Four ribs shape each of a UAV's two tail panels, which carry up to 40 N of air load each; one design must serve all eight places, 160 a year. Measured from the leading edge, the rib fits between a nose strip that ends at y 6 and a rear spar whose front is at y 227.5. The skins are 0.6 mm thick, on a symmetric section 26 mm thick that curves in ahead of y 68, to 13 mm at y 6, and tapers behind y 185 to 18 mm at y 233.5. A tube of 12 mm outside diameter passes on the middle plane at y 62. A servo lead must get through ahead of that tube, with its flat plug, which needs a 9 mm hole, and again behind it, near y 178. The tail has a long arm, so every gram counts.

About 10 N falls on each rib, so the least practical thickness wins: 2 mm birch plywood, laser-cut. With 160 a year, one flat outline that nests closely in a sheet matters more than a shape trimmed for each place.

The tube has a 12.3 mm hole, which leaves room for glue. Ahead of it, a slot of 32 × 11 mm lets the plug through. Behind it, a slot of 120 × 13 mm both lightens the rib and gives the lead its second way through. Round ends keep cracks from starting.

Over the long slot about 6 mm of wood remains above and below along most of its length, enough to glue a thin skin to. The section is symmetric about its middle plane, so the rib cannot go in upside down.

CAD program (build123d, mm):

```python
"""Tail rib."""

import math
from build123d import *

def sin(degrees):
    return math.sin(math.radians(degrees))


def cos(degrees):
    return math.cos(math.radians(degrees))


BOND = 0.1  # glue line
PLAY = 0.3  # across a bonded slot or bore that is laser-cut or printed
RIB_T = 2
NOSE_Z, NOSE_BOWS, LAND = 11, ((400, 4), (40, 16)), 1  # the wing's, not this rib's: height of the leading edge, radius and angle of the bows under it; for wing and tail: straight between bows
WING_T = 45
TOP_BOWS = ((150, 10), (90, 20), (40, 24))
HINGE_GAP = 1.5
REAR_SPAR_T = 6
SERVO_AXIS = 10.1
LINK = 105
BAY_TO_HINGE = LINK - SERVO_AXIS
TAIL_SKIN = 0.6
TAIL_NOSE_STRIP = 6
TAIL_T, TAIL_BOWS, TAIL_FLAT_END, TAIL_TAPER, TAIL_END = 26, ((400, 7), (50, 17)), 185, (200, 6), 233.5  # bows as radius and angle
TAIL_SPAR_D = 12
TAIL_SPAR_Y = 62
TAIL_HINGE_Y = TAIL_END + HINGE_GAP
TAIL_LEAD_Y = 26
TAIL_BAY = (0, TAIL_HINGE_Y - BAY_TO_HINGE)


def curl(bows, inset=0):
    """A sheet that leaves its flat at the origin and curls up: the run and rise of each bow's start, middle and end, and of the straight after it."""
    turned, run, rise, marks = 0, 0, inset, []
    for radius, angle, straight in bows:
        arc = [(run + (radius - inset) * (sin(a) - sin(turned)), rise + (radius - inset) * (cos(turned) - cos(a))) for a in (turned, turned + angle / 2, turned + angle)]
        turned += angle
        run, rise = arc[2][0] + straight * cos(turned), arc[2][1] + straight * sin(turned)
        marks += [arc, [arc[2], (run, rise)]] if straight else [arc]
    return marks


def round_nose(bows, high):
    """The bows with their straights, and a last one that stands upright at the given height."""
    bows, turned = [(*bow, LAND) for bow in bows], sum(angle for _, angle in bows)
    return [*bows, ((high - curl(bows)[-1][-1][1]) / cos(turned), 90 - turned, 0)]


def through(points):
    return Edge.make_three_point_arc(*points) if len(points) == 3 else Edge.make_line(*points)


def nose_edges(bows, inset, spot):
    """From the leading edge back to the flat; spot places a run and a rise."""
    return [through([spot(*mark) for mark in marks[::-1]]) for marks in curl(bows, inset)[::-1]]


def taper(bow, length, inset=0):
    """A bow and the straight after it, which together run so far along the chord."""
    radius, angle = bow
    return [(radius, angle, (length - (radius - inset) * sin(angle)) / cos(angle))]


def taper_edges(bow, length, inset, spot):
    return [through([spot(*mark) for mark in marks]) for marks in curl(taper(bow, length, inset), inset)]


WING_NOSE, TOP_NOSE, TAIL_NOSE = round_nose(NOSE_BOWS, NOSE_Z), round_nose(TOP_BOWS, WING_T - NOSE_Z), round_nose(TAIL_BOWS, TAIL_T / 2)
NOSE_RUN, TOP_RUN, TAIL_NOSE_RUN = (curl(bows)[-1][-1][0] for bows in (WING_NOSE, TOP_NOSE, TAIL_NOSE))


def aerofoil(top, bottom, tail=()):
    """The face between a top and a bottom, closed behind through the points of tail."""
    corners = [top[-1] @ 1, *tail, bottom[-1] @ 1]
    return Face(Wire([*top, *(Edge.make_line(a, b) for a, b in zip(corners, corners[1:])), *bottom]))


def flat(face):
    """A section across the span, laid flat as y, z."""
    laid = Plane.YZ.offset(face.center().X).to_local_coords(face)
    return laid if laid.normal_at().Z > 0 else -laid


def between_stations(section, start, end):
    """The part of a flat section from one y to another."""
    with BuildSketch() as cut:
        add(section)
        with Locations(((start + end) / 2, 0)):
            Rectangle(end - start, 4 * WING_T, mode=Mode.INTERSECT)
    return cut.sketch


def tail_side(x, inset, way):
    """One flank of the symmetric tail section: a round nose, a flat middle, a tapering end."""

    def spot(y, rise):
        return x, y, TAIL_T / 2 + way * (TAIL_T / 2 - rise)

    nose = nose_edges(TAIL_NOSE, inset, lambda run, rise: spot(TAIL_NOSE_RUN - run, rise))
    end = taper_edges(TAIL_TAPER, TAIL_END - TAIL_FLAT_END, inset, lambda run, rise: spot(TAIL_FLAT_END + run, rise))
    return [*nose, Edge.make_line(spot(TAIL_NOSE_RUN, inset), spot(TAIL_FLAT_END, inset)), *end]


def tail_top(x, inset):
    return tail_side(x, inset, 1)


def tail_bottom(x, inset):
    return tail_side(x, inset, -1)


def tail_section(inset, start=-1, end=TAIL_END + 1):
    return between_stations(flat(aerofoil(tail_top(0, inset), tail_bottom(0, inset))), start, end)


TAIL_RIB_END = TAIL_END - REAR_SPAR_T - BOND / 2

with BuildPart() as rib:
    with BuildSketch(Plane.YZ):
        add(tail_section(TAIL_SKIN + BOND, TAIL_NOSE_STRIP + BOND / 2, TAIL_RIB_END))
        with Locations((TAIL_SPAR_Y, TAIL_T / 2)):
            Circle((TAIL_SPAR_D + PLAY) / 2, mode=Mode.SUBTRACT)
        for y, length, width in ((TAIL_LEAD_Y + 8, 32, 11), (TAIL_BAY[1], 120, 13)):
            with Locations((y, TAIL_T / 2)):
                SlotOverall(length, width, mode=Mode.SUBTRACT)
    extrude(amount=RIB_T / 2, both=True)

result = rib.part
```
